- Holds the guide blocks of a gantry's vertical ram, and the foot of its lift drive.
- Datum: the ram's centre line and the axis of the box-tube stand-off behind, 150 wide and 300 high.
- In front: four ball blocks, 44 wide, centres 25 either side, at z −120 and 184, with M5 threads 32 across and 36 along. They mount 20 mm in front of the stand-off's end. The two rails are not perfectly parallel.
- The lower blocks are greased from behind at z −166. A 12 mm safety bolt enters there too, on the centre line.
- The drive's bracket is 12 thick, its outer face 90 left of the centre, seen from the front, from z 203 to 323.
- Also welded on: in front, a cheek 35 wide and 40 deep along each side, from z −200 to 220; behind, a post 40 wide and 20 thick, from the stand-off's top to z 220. The upper stop's buffer lands half on the plate and half on this post.
- An energy chain's end sits on the top edge, 76 right of the centre, on two M4 screws 12 apart. The lower stop meets a steel disc, held by an M6 screw in the middle of the bottom edge.
- Loads: 3 kN up or down at the drive; ram stops of 12 kN down at z 220 and 9 kN up at z −200.
- It never has to come off the stand-off. 12 a year.

The plate is welded to the stand-off, which pulls it out of flat, so the blocks' seat is milled afterwards. The blank is 25 mm S235, laser-cut, and the seat takes 5 mm off it, which leaves the 20 mm that the blocks need.

The seat is 96 wide and set 1 mm off centre. The outer blocks bear on its edge and fix the ram's direction. The inner blocks have 2 mm beside them and follow their own rail, so two rails do not fight each other.

The body is 180 wide and runs from z −200 to 220, where the stops arrive. Only the drive side needs more height, so a 35 mm ear rises there to z 320 behind the bracket, with a 12.5 mm radius at its root.

Below the stand-off, two 18 mm holes reach the grease nipples, and an M12 thread between them takes the safety bolt.

The model, in CadQuery:

```python
"""Z plate with its drive on the left, seen from the front. X runs right, Y up (the brief's z) and Z forward from the stand-off's end."""

import cadquery as cq

UP = (0, 0, 1)
FRONT = (0, -1, 0)
BACK = (0, 1, 0)
RIGHT = (1, 0, 0)
PITCH = {3: 0.5, 4: 0.7, 5: 0.8, 6: 1, 8: 1.25, 10: 1.5, 12: 1.75, 16: 2, 24: 3}  # ISO 261
CORE = {4: 3.3, 5: 4.2, 6: 5, 8: 6.8, 10: 8.5, 12: 10.2, 16: 14, 24: 21}  # tap drills
CLEAR = {3: 3.4, 4: 4.5, 5: 5.5, 6: 6.6, 8: 9, 12: 13.5, 16: 17.5}  # ISO 273
EDGE_BREAK = 0.4  # on the outline of both faces


def grid(xs, ys):
    return [(x, y) for x in xs for y in ys]


def corners(x, y):
    return grid((-x, x), (-y, y))


Z_GUIDE_BODY_L, Z_GUIDE_SEAL_L, Z_GUIDE_HOLES = 50, 13, (18, 16)  # HGR20, HGH20CA
END_THREAD_L = 16
ZPLATE_W, ZPLATE_T, ZPLATE_LOW, ZPLATE_HIGH, EAR_W, EAR_TOP = 180, 25, -200, 220, 35, 320
ZPLATE_H = ZPLATE_HIGH - ZPLATE_LOW
Z_SEAT_W, Z_SEAT_U, Z_SEAT_DEPTH = 96, -1, 5  # milled after welding: the outer blocks bear on its edge, the inner ones follow their rail
Z_SEAT_T = ZPLATE_T - Z_SEAT_DEPTH
Z_BLOCK_Z = (-120, 184)
NIPPLE_UP, GREASE_WAY_D = 8, 18  # the lower blocks are greased from behind, through the plate under the stand-off
GREASE_WAY_Z = Z_BLOCK_Z[0] - Z_GUIDE_BODY_L / 2 - Z_GUIDE_SEAL_L - NIPPLE_UP
EDGE_PLUGS = grid((-175, 10), (17,))  # two spare threads in the Z plate's outer edge
SLOT_U = 25
Z_CHAIN_U = -76
Z_CHAIN_SPOTS = [(0, -6), (0, 6)]


def moved(spots, dx=0, dy=0):
    return [(x + dx, y + dy) for x, y in spots]


def drill(part, face, spots, d, depth):
    """Drills like holes into one face of the part."""
    return part.copyWorkplane(cq.Workplane(face)).pushPoints(spots).hole(d, depth)


def tap_blind(part, face, spots, d, depth):
    """Threads to depth, each with its tap drill running three pitches deeper."""
    part = drill(part, face, spots, d, depth)
    return drill(part, face, spots, CORE[d], depth + 3 * PITCH[d])


s = -1
ear_x = s * (ZPLATE_W / 2 - EAR_W)

p = (
    cq.Workplane("XY")
    .polyline([
        (s * ZPLATE_W / 2, ZPLATE_LOW),
        (-s * ZPLATE_W / 2, ZPLATE_LOW),
        (-s * ZPLATE_W / 2, ZPLATE_HIGH),
        (ear_x, ZPLATE_HIGH),
        (ear_x, EAR_TOP),
        (s * ZPLATE_W / 2, EAR_TOP),
    ])
    .close()
    .extrude(ZPLATE_T)
)
p = p.edges(cq.selectors.NearestToPointSelector((ear_x, ZPLATE_HIGH, ZPLATE_T / 2))).fillet(ZPLATE_T / 2)
p = p.faces("<Z or >Z").edges().chamfer(EDGE_BREAK)
p = p.cut(
    cq.Workplane("XY", origin=(s * Z_SEAT_U, 0, Z_SEAT_T))
    .box(Z_SEAT_W, 2 * ZPLATE_H, Z_SEAT_DEPTH, centered=(True, True, False))
)

# blocks, grease ways and lock
seat = cq.Plane((0, 0, Z_SEAT_T), RIGHT, UP)
block_spots = [q for u, y in grid((-SLOT_U, SLOT_U), Z_BLOCK_Z) for q in moved(corners(*Z_GUIDE_HOLES[::-1]), u, y)]
p = drill(p, seat, block_spots, CLEAR[5], Z_SEAT_T)
p = drill(p, seat, grid((-SLOT_U, SLOT_U), (GREASE_WAY_Z,)), GREASE_WAY_D, Z_SEAT_T)
p = drill(p, seat, [(0, GREASE_WAY_Z)], 12, Z_SEAT_T)

# striker, plugs and chain
p = tap_blind(p, cq.Plane((0, ZPLATE_LOW, Z_SEAT_T / 2), RIGHT, FRONT), [(0, 0)], 6, END_THREAD_L)
p = tap_blind(p, cq.Plane((s * ZPLATE_W / 2, 0, 0), BACK, (s, 0, 0)), [(y, s * z) for y, z in EDGE_PLUGS], 5, 8)
p = tap_blind(p, cq.Plane((s * Z_CHAIN_U, ZPLATE_HIGH, ZPLATE_T / 2), UP, BACK), Z_CHAIN_SPOTS, 4, 10)

result = p
```
